- Neighbours, measured outward from the flange of the hinge bush (= 0):
  - hinge shaft, 11.97 mm across, with a 4 mm cross hole at 9 mm;
  - spring pin, 4 × 18 mm, for that hole;
  - tolerance ring for a 20 mm seat, from 1.75 to 15.75 mm, pushed on from the outer end after the pin is in;
  - side wall of a cover, from 18 mm.
- What the part does: it is the inner seat of a slip clutch in a robot's lid drive, and takes the torque from the ring to the shaft. It also keeps the shaft from sliding inward through the bush.
- Torque: 15 N m, at which the ring slips, in both directions.
- Damp air under a cover, no maintenance.
- 50 a year.

This is a sleeve with one hard-working hole. I turn it from stainless 303, which cuts well and doesn't rust under the ring, where no coating would survive slipping.

Bore and outside, 12 and 20 mm, leave a 4 mm wall. The pin crosses both walls. It is 18 mm long and so ends 1 mm below the surface, where the ring can slide over it. That leaves 3 mm of each wall bearing on the pin: 15 N m over two walls at 7.5 mm radius is 1,000 N each, or 1,000 / (4 × 3) = 83 MPa. The steel bears that.

The sleeve is 16.2 mm long. It starts 0.3 mm from the bush's flange, close enough to hold the shaft endways without rubbing hard, and ends 0.75 mm past the ring. A 0.5 mm chamfer on the outer end lets the ring start.

The model, in FreeCAD:

```python
"""Clutch hub. Drives the lid's shaft from the gear through a 20 x 22 tolerance ring, which slips when a hand forces the lid.

z points outward, and z = 0 lies 1 mm outward of the hinge bush's flange."""

import FreeCAD as App
import Part
from FreeCAD import Vector

CLUTCH_D = 20
CLUTCH_PIN = 8
LEFT = Vector(-1, 0, 0)


def turned(profile):
    """Revolves corners (radius, z) about z."""
    points = [Vector(r, 0, z) for r, z in profile]
    face = Part.Face(Part.makePolygon(points + points[:1]))
    return face.revolve(Vector(0, 0, 0), Vector(0, 0, 1), 360)


hub = turned([(6, -0.7), (CLUTCH_D / 2, -0.7), (CLUTCH_D / 2, 15), (CLUTCH_D / 2 - 0.5, 15.5), (6, 15.5)])
hub = hub.cut(Part.makeCylinder(4 / 2, CLUTCH_D + 2, Vector(CLUTCH_D / 2 + 1, 0, CLUTCH_PIN), LEFT))

result = hub
Part.show(result)
```
